- Limits how far a powered thigh can swing backward, and so protects the patient's hip.
- Datum: the hip axis, with the thigh hanging straight down.
- It spans two thigh plates, each 10 mm thick and 95 mm apart. Both have countersunk holes for M5, 46 mm above the axis and 8 mm before and behind it.
- It must stay outside a hub of 38 mm radius and inside the plates' rounded heads, 55 mm in radius.
- It strikes a fixed steel block, 45 mm wide and midway between the plates. The block's face is 32 mm before the axis, from 37 to 49 mm above it.
- Working range ends at 20 degrees backward. Contact must come after that, but before 25.
- Load: the drive's peak of 150 N m held against the stop, with twice that as the leg runs in.
- 40 a year.

Where the bar touches decides its width. Its upper front corner lies 12.5 mm before the axis and 53.5 mm above it, and reaches the block's face after 22.5 degrees, midway between the two limits. That asks for a bar 25 mm wide.

Its height is 15 mm, from 38.5 to 53.5 mm above the axis. This just clears the hub and keeps the corners inside the plates' heads.

Contact comes 45 mm above the axis, so 150 N m makes 3.4 kN. Spread over the block's 45 mm on a 95 mm span, it bends the bar with 61 N m. The block pushes square to its own face, 22.5 degrees off the tilted bar's width, so the bar bends both ways: 56 N m on 15 x 25² / 6 = 1560 mm³, and 23 N m on 25 x 15² / 6 = 940 mm³. At a corner these add up to 36 + 25 = 61 MPa, or 122 as the leg runs in, well within the 240 MPa at which 6061-T6 yields.

The bar is sawn from flat stock. Each end has two M5 threads, 14 deep, drilled in a jig; two screws an end keep it from turning under the blow.

CAD program (FreeCAD, mm):

```python
"""Thigh stop bar. The origin is its middle, 46 mm above the hip axis; x runs along the bar, y forward and z up."""

import FreeCAD as App
import Part
from FreeCAD import Vector

X = Vector(1, 0, 0)

LINK_GAP = 95
STOP_BAR_W, STOP_BAR_T, STOP_BAR_SCREW = 25, 15, 8


def drill(shape, points, face, d, depth):
    """Holes into the face that looks along face; a thread is drawn at its major diameter."""
    return shape.cut([Part.makeCylinder(d / 2, depth, point, face * -1) for point in points])


bar = Part.makeBox(LINK_GAP, STOP_BAR_W, STOP_BAR_T, Vector(-LINK_GAP / 2, -STOP_BAR_W / 2, -STOP_BAR_T / 2))
for way in (1, -1):
    points = [Vector(way * LINK_GAP / 2, y, 0) for y in (-STOP_BAR_SCREW, STOP_BAR_SCREW)]
    bar = drill(bar, points, X * way, 5, 14)

result = bar
Part.show(result)
```
